- Every robot has two of these, so 6,000 a year.
- The cap closes the inner side of an elbow, behind the joint's motor, and protects a circuit board and its plugs.
- It sits on a metal housing with a round mouth. Datum: the mouth's face. A bore of 54 mm goes 3.2 mm deep.
- The housing's rounded edge begins at about 57 mm diameter.
- Behind the mouth a 3.5 mm cable bundle is tied across the middle; it stands up to 1 mm out of the datum and must not be pinched.
- The arm swings past the robot's body: no more than 10 mm may stand out of the datum.
- Loads: knocks against the body and the floor. Dust should stay out.
- The board's plugs must be reachable for repair, without damage to the housing.

The cable stands proud of the mouth, so a flat lid would press on it. I make a hollow cap: inside it is 4.9 deep at the middle, 3.9 above the cable. Outside it is 7 high, within the 10 allowed.

The wall is about 2 mm over the crown and thicker at the shoulder, and PC-ABS takes the knocks. From the crown the outside falls away in three slopes to the rim, so that the elbow glances off the body.

A skirt of 53.8 enters the 54 bore by 2.5 mm and centres the cap, with 0.1 all round for adhesive. The rim is 61 across, covers the mouth and reaches over the housing's rounded edge, which keeps dust from the joint.

A peelable adhesive holds it. Screws would need bosses in the space that the board takes up. The cap is round and draws straight, so a plain mould that parts at the rim is enough.

The model, in OpenSCAD:

```openscad
// Elbow cap.

$fn = 96;

elbow_cap_d = 61;
elbow_cap_seat = 54;

r = elbow_cap_d / 2;
skirt = elbow_cap_seat / 2 - 0.1;

rotate_extrude()
    polygon([
        [0, 4.9],
        [skirt - 3.6, 4.4],
        [skirt - 1.4, 2],
        [skirt - 1.2, -2.5],
        [skirt - 0.3, -2.5],
        [skirt, -2],
        [skirt, 0],
        [r, 0],
        [r - 0.5, 1.8],
        [r - 2.4, 4.4],
        [r - 6, 6.4],
        [0, 7]
    ]);
```
